Please draw the link that ties the ring finger's two rockers together in a wearable wooden hand, 5,000 a year. The rear rocker, pulled by the wearer, draws the front one back with up to 16 N.

Datum is the front pin. The rear pin lies 34.0 mm behind it, and both are 2 mm. At the rear the link runs between two cheeks 4.2 mm apart. At the front it shares an 8.3 mm gap with a 4 mm spacer, between rocker heads of 5.5 mm radius.

Watch the space underneath. With the finger open, another link passes below the front pin in the same plane, its top edge 4.6 mm under the pin's centre and rising toward the front at 2.5 degrees. Both pins turn as the rockers swing by about 60 degrees.

Sixteen newtons is a light pull, so the space decides the shape. I laser cut the link from 4 mm birch plywood, which leaves 0.2 mm of play between the rear cheeks, and drill both pin holes to 2.2 mm.

The body is a strap 7 mm wide. Beside a hole 4.8 × 4 mm of wood is left, and 16 / 19.2 is 0.8 MPa.

Round the front pin the link widens to the 5.5 mm radius of the rocker heads on either side. A full circle of that size would reach 0.9 mm into the link below, so the head is cut off flat 3.5 mm under the pin, level with the strap's lower edge. With the finger open, that leaves 1.1 mm of clearance under the pin, and 0.9 mm at the front corner of the flat, 4.2 mm ahead of the pin, where the link below has risen.

The model, in CadQuery:

```python
"""Ring coupler."""

from math import cos, dist, radians, sin, sqrt
import cadquery as cq

PLY = 4
FREE = 2.2  # drilled hole that turns on a 2 mm pin
PIVOT_Z = 16
OUTER_PIVOTS, INNER_PIVOTS = (-123, -163), (-131, -172)  # rear and front rocker
COUPLER_HALF = 3.5
FRONT_LEAN = 30
FRONT_LONG = 32
FRONT_HEAD = 5.5
FINGERS = {  # pivots, rocker
    "index": (OUTER_PIVOTS, (54.5, 33.5, 38)),
    "middle": (INNER_PIVOTS, (65, 36.5, 41)),
    "ring": (INNER_PIVOTS, (57, 36.5, 39)),
    "little": (OUTER_PIVOTS, (47.5, 33.5, 34)),
}


def polar(r, angle, about=(0, 0)):
    return about[0] + r * cos(radians(angle)), about[1] + r * sin(radians(angle))


def coupler_ends(pivots, rocker):
    return polar(rocker[1], 90 + rocker[2], (pivots[0], PIVOT_Z)), polar(FRONT_LONG, 90 + FRONT_LEAN, (pivots[1], PIVOT_Z))


name = "ring"

length = dist(*coupler_ends(*FINGERS[name]))
neck = sqrt(FRONT_HEAD**2 - COUPLER_HALF**2)  # where the head meets the sides of the bar

result = (
    cq.Workplane("XY")
    .moveTo(length, -COUPLER_HALF)
    .threePointArc((length + COUPLER_HALF, 0), (length, COUPLER_HALF))
    .lineTo(neck, COUPLER_HALF)
    .threePointArc((-FRONT_HEAD, 0), (-neck, -COUPLER_HALF))
    .close()
    .pushPoints([(0, 0), (length, 0)])
    .circle(FREE / 2)
    .extrude(PLY)
)
```
